The thumb of a hand-worn controller pulls on a lever through this part, which hangs from the lever and carries the thumb's loop holder at its lower end.

1. Two pivots, 56 mm apart, each a 3 mm steel shoulder on which the part turns freely. Beside the neighbouring plate and washers, each shoulder leaves 3.4 mm for this part.
2. A return spring hooks onto a 2 mm thread-cutting screw, 50 mm from the upper pivot on the line between the two.
3. At rest the part's rear edge lies against a fixed edge, so it should be straight.
4. Load: 5 N from the thumb, 16 mm beyond the lower pivot, along the part or, if the thumb strays, sideways.
5. The neighbours pass 1 mm from its face.
6. Yearly need: 3,000, for indoor use.

Sideways load decides the thickness. At the upper hole 5 N × 72 mm gives 360 N·mm. The part is 8 mm wide there, less a 3.2 mm hole, so 3 mm acrylic sees about 50 MPa. In 2 mm it would be 112 MPa, above the roughly 70 MPa at which acrylic breaks. The pivots allow 3.4 mm, so 3 mm sheet fits even when it comes 5% thick.

I cut the outline by laser, with ends of 4 and 3.7 mm radius joined by straight edges. That gives the flat rear edge for the stop and leaves 2.4 and 2.1 mm round the pivot holes.

The spring screw's hole is drilled after cutting, to 1.7 mm, so that the 2 mm screw cuts its own thread. On the middle line it has 2.9 mm of acrylic to either edge, and 3.5 mm to the lower pivot hole.

CAD program (build123d, mm):

```python
"""Thumb link."""

from collections import namedtuple
from math import acos, atan2, cos, degrees, dist, radians, sin
from build123d import *

SHEET = 3  # extruded acrylic, ordered within 5%
Finger = namedtuple("Finger", "name x y splay pot link anchor fold carrier skew curl")
FINGER_LINK, THUMB_LINK = 34, 56
FINGER_ANCHOR, THUMB_ANCHOR = 28, 50
FINGER_FOLD, THUMB_FOLD = 243, 245  # the way that the link points at rest, against the fixed edge
FINGER_CARRIER, FINGER_SKEW = 19, 60  # length and skew of the other fingers' loop holders; they don't shape this part
THUMB_CARRIER = 18
FINGER = (FINGER_LINK, FINGER_ANCHOR, FINGER_FOLD, FINGER_CARRIER, FINGER_SKEW)
FINGERS = [
    Finger("thumb", -51.1, 1.8, 26, (-25.4, -24.3), THUMB_LINK, THUMB_ANCHOR, THUMB_FOLD, THUMB_CARRIER, 0, 10),
    Finger("index", -35.4, 37, 7, (-25.4, 2.1), *FINGER, -20),
    Finger("middle", -13.4, 44.5, 2, (-7.1, 9.7), *FINGER, -25),
    Finger("ring", 6.4, 40.6, 2, (12.6, 5.3), *FINGER, -25),
    Finger("little", 27.3, 32, 3, (30.1, -4), *FINGER, -25),
]
THUMB, INDEX, MIDDLE, RING, LITTLE = FINGERS
APEX_R = 4
ANCHOR_PILOT = 1.7
LINK_END_R = 3.7
PIVOT_HOLE = 3.2


def polar(r, angle, about=(0, 0)):
    return about[0] + r * cos(radians(angle)), about[1] + r * sin(radians(angle))


def heading(a, b):
    return degrees(atan2(b[1] - a[1], b[0] - a[0]))


def tangent_side(a, b):
    """Direction in which the outer tangent from circle a to circle b (x, y, radius) faces, going anticlockwise."""
    return heading(a, b) - degrees(acos((a[2] - b[2]) / dist(a[:2], b[:2])))


def belt(circles):
    """A face drawn tight round circles (x, y, radius), listed anticlockwise."""
    sides = [tangent_side(c, circles[(k + 1) % len(circles)]) for k, c in enumerate(circles)]
    with BuildSketch() as face:
        with BuildLine():
            for k, c in enumerate(circles):
                after, sweep = circles[(k + 1) % len(circles)], (sides[k] - sides[k - 1]) % 360
                CenterArc(c[:2], c[2], sides[k - 1], sweep)
                Line(polar(c[2], sides[k], c), polar(after[2], sides[k], after))
        make_face()
    return face.sketch


f = THUMB

with BuildPart() as part:
    with BuildSketch():
        add(belt([(0, 0, APEX_R), (f.link, 0, LINK_END_R)]))
        with Locations((0, 0), (f.link, 0)):
            Circle(PIVOT_HOLE / 2, mode=Mode.SUBTRACT)
        with Locations((f.anchor, 0)):
            Circle(ANCHOR_PILOT / 2, mode=Mode.SUBTRACT)
    extrude(amount=SHEET)

result = part.part
```
